A cable harness in a 44 mm cloth sleeve sweeps across the side of a robot's arm at the shoulder. This piece keeps it off the painted iron. Datum: the shoulder axis, x across the arm, y up it.
- The arm's face is flat to a radius of 132 mm round the axis, and on upward from there. A cable rail starts at y = 192.
- The face has a 110 mm opening on the axis and twelve 26 mm holes at 88 mm radius. The sleeve must not catch in them.
- M5 threads at (88, 92), (-40, -108) and (40, -108).
- Two steel posts stand on the arm at (-82, 92) and (68, 40). Each passes this piece with a spigot 13 mm across and 5 mm long, under a 16 mm shoulder.
- It comes off for greasing.
- Oily air; 400 a year.

The sleeve rubs here at every stroke of the arm, so the surface should be slippery. Acetal is, and oil does not harm it.

The plate is 5 mm thick, the length of the posts' spigots. The spigots therefore stand on iron and the posts' screws clamp steel, not plastic that would creep.

It is 264 mm wide, which fills the flat of the hub, and runs from y -126 to 176, 16 mm short of the rail. That covers the opening and all twelve holes. The outline is rounded at 125 and 90 mm, so it has no point at the sides or below to snag the sleeve as it swings, and narrows to 148 mm at the top, toward the rail.

The holes are 6 mm for the M5 screws and 13.6 mm for the spigots, which lets the plastic grow with heat. A flat shape like this is laser-cut from sheet, with no tooling.

On plain holes, M5 cap heads would stand 5 mm proud of the plate and chafe the sleeve, the two at y = -108 right where it sweeps. Each M5 hole therefore has a counterbore 11 mm wide and 3 mm deep in the outer face, for M5 x 12 button-head screws (head 9.5 x 2.75 mm). The heads lie 0.25 mm below the face, and 2 mm of plastic stays under them. A square rim would chafe the sleeve too, so the rim has a 2 mm radius on the same face. The laser can cut neither, so both are milled after it.

The part in build123d (millimetres):

```python
"""Lower rub plate."""

import math
from typing import NamedTuple
from build123d import *

PITCH = {3: 0.5, 4: 0.7, 5: 0.8, 6: 1, 8: 1.25, 10: 1.5, 12: 1.75, 16: 2, 20: 2.5}  # ISO 261
CLEARANCE = {3: 3.4, 4: 4.5, 5: 5.5, 6: 6.6, 8: 9, 10: 11, 12: 13.5, 16: 17.5, 20: 22}  # ISO 273
COUNTERBORE = {5: 10, 6: 11, 8: 14.5, 10: 18, 12: 20, 16: 26}
SIDES = {"+X": (1, 0, 0), "-X": (-1, 0, 0), "+Y": (0, 1, 0), "-Y": (0, -1, 0), "+Z": (0, 0, 1), "-Z": (0, 0, -1)}
LEAD_IN = 0.6


def sign(side):
    return 1 if side[0] == "+" else -1


def point(side, at, spot=(0, 0)):
    """A spot is (y, z) on an X side, (x, z) on a Y side and (x, y) on a Z side."""
    u, v = spot
    return {"X": (at, u, v), "Y": (u, at, v), "Z": (u, v, at)}[side[1]]


def plane(side, at=0, spot=(0, 0)):
    return Plane(point(side, at, spot), x_dir=(0, 1, 0) if side[1] == "X" else (1, 0, 0), z_dir=SIDES[side])


def place(side, at=0, spot=(0, 0), spin=0):
    return plane(side, at, spot).location * Rot(0, 0, spin)


class Cut(NamedTuple):
    """Round features sunk from one side. kind: drill, tap, ream, spot (flat floor), pocket, or seat (a fit with a lead-in)."""
    kind: str
    side: str
    at: float
    spots: tuple
    d: float
    depth: float
    through: bool = False

    @property
    def drilled(self):
        """Diameter and full depth of the drill that goes first."""
        if self.kind == "tap":
            return round(self.d - PITCH[self.d] + 0.01, 1), self.depth + (0 if self.through else 2 * PITCH[self.d])
        stock, beyond = (0.1, 0.6) if self.d <= 4 else (0.2, 2) if self.d <= 13 else (0.5, 2)
        return (self.d - stock, self.depth + (0 if self.through else beyond)) if self.kind == "ream" else (self.d, self.depth)

    def passage(self, depth):
        """The tap drill's hole, carried on into the room behind."""
        return self._replace(kind="drill", d=self.drilled[0], depth=depth, through=True)

    @property
    def threads(self):
        return [{"male": False, "d": self.d, "pitch": PITCH[self.d], "from": point(self.side, self.at, s),
                 "to": point(self.side, self.at - sign(self.side) * self.depth, s)} for s in self.spots]


class Facing(NamedTuple):
    """A face milled flat between two corner spots."""
    side: str
    at: float
    low: tuple
    high: tuple
    stock: float = 10


class Bolts(NamedTuple):
    """A bolted joint. at: the joint face; side: toward the heads; wall: the thickness of a wall that is tapped through."""
    side: str
    at: float
    spots: tuple
    size: int
    grip: float
    length: float
    sink: float = 0
    wall: float = 0

    def level(self, height):
        return self.at + sign(self.side) * height

    def on(self, side, at):
        return self._replace(side=side, at=at)

    @property
    def holes(self):
        return Cut("drill", self.side, self.level(self.grip), self.spots, CLEARANCE[self.size], self.grip, True)

    @property
    def sinks(self):
        return Cut("spot", self.side, self.level(self.grip + self.sink), self.spots, COUNTERBORE[self.size], self.sink)

    @property
    def tapped(self):
        depth = self.wall or math.ceil(self.length - self.grip + 1.5 * PITCH[self.size])
        return Cut("tap", self.side, self.at, self.spots, self.size, depth, bool(self.wall))

    @property
    def seats(self):
        return [place(self.side, self.level(self.grip), s) for s in self.spots]


ARM_FACE = -223
ARM_FACE_WALL = 11
RUB = 5
RUB_RIM = 2  # radius round the outer face, where the sleeve crosses the rim
BUTTON_SINK = (11, 3)  # counterbore for an M5 button head, 9.5 x 2.75: diameter, depth
LOWER_RUB = [(-132, 40, 90), (-132, -126, 125), (132, -126, 125), (132, 40, 90), (74, 176, 8), (-74, 176, 8)]
LOWER_RUB_SCREWS = Bolts("-Y", ARM_FACE, ((88, 92), (-40, -108), (40, -108)), 5, RUB - BUTTON_SINK[1], 12, sink=BUTTON_SINK[1], wall=ARM_FACE_WALL + 1)
GUIDE_POST, GUIDE_SPIGOT, GUIDE_SHEET, LINER_SHEET = (16, 68), 13, 3, 2  # the spigots pass through the plastic, so that the screws clamp steel only
GUIDE_SCREWS = Bolts("-Y", ARM_FACE, ((-82, 92), (68, 40)), 6, RUB + GUIDE_POST[1] + LINER_SHEET + GUIDE_SHEET, 90, wall=ARM_FACE_WALL + 1)


def outline(corners, on=Plane.XY):
    """A closed sketch through corners (u, v), or (u, v, radius) where it is rounded."""
    with BuildSketch() as sketch:
        Polygon(*[c[:2] for c in corners], align=None)
        for u, v, radius in (c for c in corners if len(c) > 2):
            fillet(sketch.vertices().sort_by_distance((u, v, 0))[0], radius)
    return on * sketch.face()


def spin(profile, axis="Z", spot=(0, 0), mode=Mode.ADD):
    """Revolves a profile (r, position along the axis) about the axis through spot."""
    frame = plane("+" + axis, 0, spot)
    section = outline(profile, Plane(frame.origin, x_dir=frame.x_dir, z_dir=-frame.y_dir))
    return revolve(section, Axis(frame.origin, frame.z_dir), mode=mode)


def sketch_plane(axis, at):
    return {"X": Plane.YZ.offset(at), "Y": Plane.XZ.offset(-at), "Z": Plane.XY.offset(at)}[axis]


def prism(corners, start, end, axis="Z", mode=Mode.ADD):
    return extrude(outline(corners, sketch_plane(axis, start)), end - start, dir=SIDES["+" + axis], mode=mode)


def machine(*cuts):
    """Takes faces, seats and holes off the part being built."""
    cutters = []
    for cut in cuts:
        if isinstance(cut, Facing):
            (u0, v0), (u1, v1) = cut.low, cut.high
            cutters.append(prism([(u0, v0), (u1, v0), (u1, v1), (u0, v1)], cut.at, cut.at + sign(cut.side) * cut.stock, cut.side[1], Mode.PRIVATE))
            continue
        r, lead, (drill, deep) = cut.d / 2, LEAD_IN * (cut.kind == "seat"), cut.drilled
        profile = [(0, 0), *([(r + lead, 0)] if lead else []), (r, -lead), (r, -cut.depth)]
        if deep > cut.depth:
            profile += [(drill / 2, -cut.depth), (drill / 2, -deep), (0, -deep - drill / 2 * math.tan(math.radians(20)))]
        else:
            profile += [(0, -cut.depth)]
        cutter = spin(profile, mode=Mode.PRIVATE).solid()
        cutters += [place(cut.side, cut.at, spot) * cutter for spot in cut.spots]
    if cutters:
        add(cutters, mode=Mode.SUBTRACT)


def through(spots, d, thickness):
    return Cut("drill", "+Z", thickness, tuple(spots), d, thickness, True)


with BuildPart() as part:
    prism(LOWER_RUB, 0, RUB)
    fillet(part.faces().sort_by(Axis.Z)[-1].edges(), RUB_RIM)
    machine(through(LOWER_RUB_SCREWS.spots, 6, RUB), Cut("spot", "+Z", RUB, LOWER_RUB_SCREWS.spots, *BUTTON_SINK),
            through(GUIDE_SCREWS.spots, GUIDE_SPIGOT + 0.6, RUB))
result = part.part
```
